Each of a pump's nine pistons slides in a 22 mm cylinder of ductile iron and pushes on a tilting shoe; at 400 pumps, that makes 3,600 a year. Lengths run from the centre of the ball joint between the two. The cylinder's mouth moves between 8.4 and 36.6 mm away, and its floor between 79.4 and 107.6. The shoe has a socket of 8.025 mm radius, closed behind the ball by a lip with a 13.7 mm opening at 4.2 mm, and it tilts up to 17 degrees. At 280 bar the joint carries 10.6 kN along the axis and 3.3 kN across. The shoe needs pressure oil through the piston, and at 2,000 rpm every gram pulls on the joint.

The side load wants a long guide. I end the piston 78 mm from the ball's centre, 1.4 mm short of the floor at its nearest, which leaves 41 mm in the cylinder when it is furthest out. The skirt has 0.03 mm play and seals by that alone.

A 12 mm bore, 62 mm deep, takes out about 55 g. A 3 mm drilling goes on through the ball to feed the shoe.

The neck is the weak place. It is 10 mm thick so that the shoe's lip clears it at 17 degrees, and it lies 6.3 mm from the centre. Bending gives 209 MPa and thrust 149, together about 360 MPa. A 3 mm radius leads from there toward the shoulder.

Nitriding steel 31CrMoV9 bears this and gets a hard skin with little distortion. The piston is turned, nitrided, and ground on skirt and ball.

CAD program (build123d, mm):

```python
"""Piston."""

import math
from build123d import *

UP = (Align.CENTER, Align.CENTER, Align.MIN)
ABOVE = (0, 0, 1)
BELOW = (0, 0, -1)


def polar(r, angle):
    return r * math.cos(math.radians(angle)), r * math.sin(math.radians(angle))


def chord(r, z):
    """The diameter of a sphere at z from its middle."""
    return 2 * math.sqrt(r * r - z * z)


FIT = 0.03
PISTON_D = 22
PISTON_L, PISTON_SHOULDER, PISTON_BORE, PISTON_FEED = 78, 12, (12, 62), 3
BALL_R = 8
BALL_FLAT = 7.5
BALL_NECK = 10
NECK_SLOPE = 48
NECK_R = 3


def drill(places, way, d, depth, pitch=None):
    """Cuts holes from the part being built; under a thread the tap drill goes three pitches further."""
    with Locations(*[Plane(p, z_dir=way) for p in places]):
        Cylinder(d / 2, depth, align=UP, mode=Mode.SUBTRACT)
        if pitch:
            Cylinder((d - pitch) / 2, depth + 3 * pitch, align=UP, mode=Mode.SUBTRACT)


def turned(points):
    """Adds a round piece from the (diameter, z) corners of its outside; a third number is the radius of the arc that ends there, negative if it is hollow."""
    points = [(0, points[0][1])] * (points[0][0] > 0) + points + [(0, points[-1][1])] * (points[-1][0] > 0)
    with BuildSketch(Plane.XZ) as section:
        with BuildLine():
            for a, b in zip(points[-1:] + points, points):
                ends = (a[0] / 2, a[1]), (b[0] / 2, b[1])
                if len(b) == 3:
                    RadiusArc(*ends, b[2])
                else:
                    Line(*ends)
        make_face()
    revolve(section.sketch, Axis.Z)


BALL_END = polar(BALL_R, -NECK_SLOPE)  # here a cone leads from the ball to its neck
NECK_Z = BALL_END[1] - (BALL_END[0] - BALL_NECK / 2) / math.tan(math.radians(NECK_SLOPE))
BALL = [  # the origin is its middle; a radius leads from the neck to the shoulder
    (chord(BALL_R, BALL_FLAT), BALL_FLAT), (2 * BALL_END[0], BALL_END[1], BALL_R), (BALL_NECK, NECK_Z),
    (BALL_NECK + NECK_R, NECK_Z - polar(NECK_R, 60)[1], -NECK_R),
]
PISTON = [*BALL, (PISTON_D - FIT, -PISTON_SHOULDER), (PISTON_D - FIT, 1 - PISTON_L), (PISTON_D - 1.5, -PISTON_L)]

with BuildPart() as piston:
    turned(PISTON)
    drill([(0, 0, -PISTON_L)], ABOVE, *PISTON_BORE)
    drill([(0, 0, BALL_FLAT)], BELOW, PISTON_FEED, PISTON_L)

result = piston.part
```
